- Job: keep chips out of the open jaw slot in the middle of an air gripper's front.
- Datum: the middle of the seat, on the jaw line.
- Seat: flat, 22.5 mm wide along the jaws, from 19 mm below the datum to 20 mm above it, crossed by the slot, 13.6 mm wide.
- Fixing: four M2.5 threads at 14 mm along the jaws by 27 mm across, their mouths countersunk to 3.2 mm, for countersunk screws with 5 mm heads.
- Jaws: their tails slide 0.2 mm below the seat's plane. Their finger pads stand 2.2 mm above it and come to 11.5 mm from the middle when shut. Nothing may stand above the pads.
- Surroundings: coolant mist, chips, and purge air blowing out from behind.
- 400 a year, with no press tool.

Coolant and chips call for a metal that needs no coating, and 400 a year pays for no press tool. So this is a flat plate of stainless 304, cut by laser, then drilled and countersunk in a jig.

It is 21.8 mm wide, which keeps it 0.6 mm from each finger pad when the jaws are shut. At 36 mm high it overlaps the slot by 11 mm on each side and takes in the screws.

The thickness is 1.2 mm. That holds most of the screws' conical heads and leaves the plate 1 mm below the pads. The underside is flat, because the jaws' tails pass only 0.2 mm beneath it. The corners are cut off by 1 mm.

The model, in build123d:

```python
"""Centre cover."""

from build123d import *

SIDES = (1, -1)
COVER_WIDE, COVER_HIGH, COVER_THICK, COVER_CORNER = 21.8, 36, 1.2, 1
COVER_PITCH, COVER_HOLE, COVER_SINK = (14, 27), 3.7, 5.3
COVER_SPOTS = [(s * COVER_PITCH[0] / 2, t * COVER_PITCH[1] / 2) for s in SIDES for t in (s, -s)]

with BuildPart() as cover:
    with BuildSketch() as blank:
        Rectangle(COVER_WIDE, COVER_HIGH)
        chamfer(blank.vertices(), COVER_CORNER)
    extrude(amount=COVER_THICK)
    with Locations(*[(x, y, COVER_THICK) for x, y in COVER_SPOTS]):
        CounterSinkHole(COVER_HOLE / 2, COVER_SINK / 2, counter_sink_angle=90)

result = cover.part
```
